The half hood over a grinding wheel hangs on this part, swings open on it through 126 degrees and slides off its free end for a wheel change. From the hood's outer face, its 13 mm bore is 54 mm long, an M6 wing screw enters it at 27 mm, and a pocket of 10 mm radius at 43.5 to 54 mm has ends that can stop the swing: seen from the rod's free end, the middle of a 4 mm pin can stand from 44 to 170 degrees anticlockwise from the wing screw, and stands at 50 with the hood shut; the supporting bracket, a 4.76 mm plate with a 12.5 mm slot, begins at 115 mm. The hood's wall runs 8 mm off the wheel and may never slide closer than 4 mm, a hand may lean on the hood's outer end, right over the rod, with 100 N, and 300 are used a year in grinding dust.

The rod is a cantilever from the bracket. Its M12 thread is the weakest place: 100 N acts 107 mm from the outer nut, and the 9.85 mm core has a section modulus of 94 mm³, so the stress is 10,700 / 94 = 114 MPa. C45 carries that easily. The thread is 32 mm long, for a thin nut and washer on each side of the bracket.

The hood's seat is turned to 12.92 mm, and from there to the thread it stays at the bar's 14 mm. The shoulder between them stands 4 mm behind the hood, so the hood can't slide closer to the wheel than 4 mm.

A flat 16 mm long takes the wing screw, whose marks then can't jam the bore. A cross hole of 3.985 mm holds a pressed 4 mm pin, which meets the ends of the hood's pocket.

The rod is turned from bright bar and blackened.

The model, in OpenSCAD:

```openscad
// Guard rod. Its free end is z = 0, and the hood's outer face stands at z = 6; the other end is threaded M12. Its shoulder keeps the hood off the wheel's face. The wing screw comes from -x.

$fn = 96;

FIT = 0.04;  // running clearance, off the shaft's radius
GUARD_ROD_D = 13;
GUARD_ROD_X = [-181, -42];
GUARD_ROD_THREAD = 32;
GUARD_ROD_BAR = 14;
GUARD_FACE = -175;
GUARD_DEPTH = 54;
GUARD_SCREW_DEPTH = 27;
GUARD_SLIDE = 4;
ROD_FLAT = 5;
ROD_FLAT_L = 16;
GUARD_PIN = [4, 14];
GUARD_PIN_Z = 50;
GUARD_PIN_ANGLE = 130;

function length(span) = span[1] - span[0];
function about(size, centre = 0) = [centre - size / 2, centre + size / 2];

module block(x, y, z) {
    translate([x[0], y[0], z[0]])
        cube([length(x), length(y), length(z)]);
}

// A profile of [radius, height], revolved about z.
module turned(points) {
    rotate_extrude()
        polygon(points);
}

ROD_FACE = GUARD_FACE - GUARD_ROD_X[0];
ROD_SHOULDER = ROD_FACE + GUARD_DEPTH + GUARD_SLIDE;
GUARD_PIN_HOLE = GUARD_PIN[0] - 0.015;

r = GUARD_ROD_D / 2 - FIT;
bar = GUARD_ROD_BAR / 2;
long = length(GUARD_ROD_X);

difference() {
    turned([
        [0, 0], [r - 1, 0], [r, 1],
        [r, ROD_SHOULDER], [bar, ROD_SHOULDER],
        [bar, long - GUARD_ROD_THREAD], [6, long - GUARD_ROD_THREAD],
        [6, long - 1], [5, long], [0, long]
    ]);
    block([-bar, -ROD_FLAT], about(GUARD_ROD_D), about(ROD_FLAT_L, ROD_FACE + GUARD_SCREW_DEPTH));
    translate([0, 0, ROD_FACE + GUARD_PIN_Z])
        rotate([0, 90, GUARD_PIN_ANGLE])
            cylinder(d = GUARD_PIN_HOLE, h = GUARD_ROD_BAR, center = true);
}
```
